Two sliding shoes carry the drive carriage of a powered prosthetic ankle; design one that serves both sides.

The carriage has a pocket for it, 30 x 6 mm with full round ends, 4.1 mm deep. The shoe runs on the edge of an aluminium plate, 2 mm thick. That edge enters the open side of the pocket, centred on its 6 mm width and parallel to its length, and ends 1.5 mm short of the pocket's floor.

The carriage travels up to 27 mm, out and back in each stride, at up to about 200 mm/s. Square to the plate's faces, a shoe takes up to 165 N: half of the 250 N side load from the drive's links, and 40 N from the torque of its ball nut. That peak comes at a crawl; over a level stride the load is about a fifth of it. No grease, because street grit gets in. The carriage is slid onto the plate from one end, by feel. 24 a year.

Dry sliding on aluminium, with grit about, suggests a plastic that needs no grease and spares the plate. Acetal does that and mills cleanly.

The outline is the pocket's plus 0.04 mm, so the shoe presses in and needs no screw. A groove milled 2.1 mm wide straddles the plate, and its floor stays 0.1 mm clear of the plate's edge. The press fit pushes each side of the groove in by 0.02 mm, so 0.06 mm of play is left on the plate's thickness. That leaves a leg of nearly 2 mm on each side.

The plate reaches 2.6 mm into the groove, and about 26 mm of the length is parallel: 165 N / 68 mm² is 2.4 MPa, which is light for acetal. So is the rubbing: a fifth of that pressure, at a mean of 54 mm/s for 27 mm out and back in a stride of about a second, is 0.03 MPa·m/s, and dry acetal bears about 0.1. Over the last 2 mm at both ends the groove flares, so the carriage finds the plate when it is slid on. The shoe is symmetrical end to end and fits either side.

The model, in build123d:

```python
"""Guide shoe. Straddles the plate's edge (the way), and takes 165 N at most, 2.4 MPa. z = 0 is the pocket's floor; the groove opens upward."""

from build123d import *

PRESS = 0.02  # the shoe is so much larger than its pocket on every side
WAY_Y = (16, 19)
WAY_T = 2
BAR_Y = (13, 18.6)
SHOE = (30, 6)
SHOE_IN = 14.5
SHOE_PLAY = 0.1
UP = (0, 0, 1)


def outline(plane, *corners):
    """A polygon of corners (u, v) or (u, v, radius)."""
    with BuildSketch(plane) as sketch:
        Polygon(*[c[:2] for c in corners], align=None)
        for u, v, r in (c for c in corners if len(c) == 3):
            fillet(sketch.vertices().sort_by_distance((u, v, 0))[0], r)
    return sketch.sketch


def both_sides(*corners):
    """The corners, and back along their mirror image in the first axis."""
    return [*corners, *[(c[0], -c[1], *c[2:]) for c in corners[::-1]]]


SHOE_T, SHOE_FLOOR = BAR_Y[1] - SHOE_IN, WAY_Y[0] - SHOE_PLAY - SHOE_IN

end, half = SHOE[0] / 2 + 0.5, (WAY_T + SHOE_PLAY) / 2
with BuildPart() as part:
    with BuildSketch():
        SlotOverall(*[size + 2 * PRESS for size in SHOE])
    extrude(amount=SHOE_T)
    extrude(outline(Plane.XY.offset(SHOE_FLOOR), *both_sides((-end, half + 0.6), (2.5 - end, half), (end - 2.5, half), (end, half + 0.6))), SHOE_T, dir=UP, mode=Mode.SUBTRACT)

result = part.part
```
